The cable port of an optical transceiver: it guides a standard MPO plug onto a fixed fibre ferrule and latches it. Datum, mm: port axis, z=0 at the rear of its seat in the metal body, z toward the cable.
- Body's seat: slot 13×7.3, 1.5 long; then room 11×7.3 to z=7.4, and 13.1 wide within 1.2 of mid-height. Beyond, a mouth 13×8 ends at z=12.2.
- Ferrule: 6.4×2.5, passes in from behind, face at z=2.2; it must float slightly.
- Plug: needs an 8.7×5.1 bore with a 3.1 key slot on one long side. Its catch lies at z=10.5, on both narrow sides; hooks may reach in to 4.25 from the axis. The plug's sleeve slides over the hooks and locks them.
- Cable tug: 40 N on the port.
- 0 to 70 °C; 200,000 a year.

I mould it in PBT-GF30, stiff enough for a port and springy enough for latch fingers. Everything pulls along the port: windows in the flange let the core reach the hooks' catch faces, so no slides are needed.

The flange is 12.8 x 7.2 x 1.4 and sits in the body's slot. The guide in front has 35 degree funnels into bore and key slot. The ferrule's seat leaves 0.07 a side.

Two fingers, 2.2 high, thicken from 0.8 beyond the guide to 1.45 at the root, which evens out the bending: 5 N at the hook gives about 74 MPa at the thin part and 60 at the root. The hooks' backs slope, so they let go once the sleeve is drawn off, and the chamfered tips help it back on. In a 40 N tug each finger sees 12 MPa of tension and about 64 of bending.

CAD program (FreeCAD, mm):

```python
"""MPO receptacle. Origin: the middle of the flange's rear face. The port opens along +z, with its key slot toward +y."""

from math import radians, tan
import FreeCAD as App
import Part
from FreeCAD import Vector

NOSE_X = 72.5
DRAFT = 0.5
PORT_W = 8.7
PORT_H = 5.1
KEY_W = 3.1
CATCH_X = NOSE_X - 1.7
FLANGE_X, FLANGE_T, FLANGE_Y, FLANGE_H = 60.3, 1.4, 6.4, 7.2
GUIDE_L, GUIDE_W, FUNNEL = 6, 10.7, 0.6
SEAT_PLAY = 0.07
FINGER_IN, FINGER_T, FINGER_H, FINGER_TIP = 4.95, 0.8, 2.2, 0.3  # each finger thickens to the flange's width at its root
HOOK_Y, HOOK_L, HOOK_BACK = 4.25, 1.3, 0.35
MT_W = 6.4
MT_H = 2.5


def outline(x0, x1, y0, y1, z, radius=0):
    """A closed rectangle at height z, with rounded corners if it has a radius."""
    if not radius:
        return Part.makePolygon(
            [Vector(x0, y0, z), Vector(x1, y0, z), Vector(x1, y1, z), Vector(x0, y1, z), Vector(x0, y0, z)]
        )
    corners = [
        (x1 - radius, y1 - radius, 0),
        (x0 + radius, y1 - radius, 90),
        (x0 + radius, y0 + radius, 180),
        (x1 - radius, y0 + radius, 270),
    ]
    arcs = [Part.makeCircle(radius, Vector(x, y, z), Vector(0, 0, 1), a, a + 90) for x, y, a in corners]
    edges = []
    for arc, following in zip(arcs, arcs[1:] + arcs[:1]):
        side = Part.makeLine(arc.valueAt(arc.LastParameter), following.valueAt(following.FirstParameter))
        edges += [arc, side]
    return Part.Wire(edges)


def block(x0, x1, y0, y1, z0, z1, draft=0, radius=0):
    """A pad or pocket that is sketched at z0 and narrows by its draft toward z1."""
    inset = lean(abs(z1 - z0), draft)
    start = outline(x0, x1, y0, y1, z0, radius)
    end = outline(x0 + inset, x1 - inset, y0 + inset, y1 - inset, z1, radius - inset if radius else 0)
    return Part.makeLoft([start, end], True, True)


def lean(height, angle=DRAFT):
    return height * tan(radians(angle))


catch, front = CATCH_X + HOOK_BACK / 2 - FLANGE_X, FLANGE_T + GUIDE_L
port = block(-FLANGE_Y, FLANGE_Y, -FLANGE_H / 2, FLANGE_H / 2, 0, FLANGE_T, radius=0.4).fuse(
    block(-GUIDE_W / 2, GUIDE_W / 2, -FLANGE_H / 2, FLANGE_H / 2, FLANGE_T, front, DRAFT, 1.2)
)
# Bore and key slot, and the funnels that lead into them
for grow, end, draft in ((lean(GUIDE_L), FLANGE_T, DRAFT), (lean(GUIDE_L) + FUNNEL, front - 1, 35)):
    port = port.cut(
        block(-PORT_W / 2 - grow, PORT_W / 2 + grow, -PORT_H / 2 - grow, PORT_H / 2 + grow, front, end, draft, 0.55 + grow)
    )
    port = port.cut(block(-KEY_W / 2 - grow, KEY_W / 2 + grow, 0, 5, front, end, draft))
port = port.cut(block(-7, 7, -FINGER_H / 2 - 0.8, FINGER_H / 2 + 0.8, front, FLANGE_T, DRAFT))

# Latch fingers: the hooks have a lead-in, and a sloping back that lets go once the plug's sleeve is drawn off them;
# the sleeve rides over the chamfered tips and shuts them
tip, out = catch + HOOK_L, FINGER_IN + FINGER_T
finger = [(FINGER_IN, FLANGE_T), (FINGER_IN - lean(catch), catch - HOOK_BACK), (HOOK_Y, catch), (HOOK_Y, catch + 0.3),
          (HOOK_Y + lean(HOOK_L - 0.3, 30), tip), (out - lean(tip) - FINGER_TIP, tip), (out - lean(tip), tip - lean(FINGER_TIP, 60)),
          (out - lean(front), front), (FLANGE_Y, FLANGE_T)]
profile = Part.makePolygon([Vector(x, -FINGER_H, z) for x, z in finger + finger[:1]])
fingers = (
    Part.Face(profile)
    .extrude(Vector(0, 2 * FINGER_H, 0))
    .common(block(0, 7, -FINGER_H / 2, FINGER_H / 2, FLANGE_T, tip, DRAFT))
)
port = port.fuse(fingers).fuse(fingers.mirror(Vector(0, 0, 0), Vector(1, 0, 0)))

# Seat of the ferrule, with the windows behind the hooks
grow = lean(FLANGE_T)
wide, high = MT_W / 2 + SEAT_PLAY + grow, MT_H / 2 + SEAT_PLAY + grow
port = port.cut(block(-wide, wide, -high, high, 0, FLANGE_T, DRAFT))
port = port.cut(
    block(-FINGER_IN - grow, FINGER_IN + grow, -FINGER_H / 2 - grow, FINGER_H / 2 + grow, 0, FLANGE_T, DRAFT)
)

result = port.removeSplitter()
Part.show(result)
```
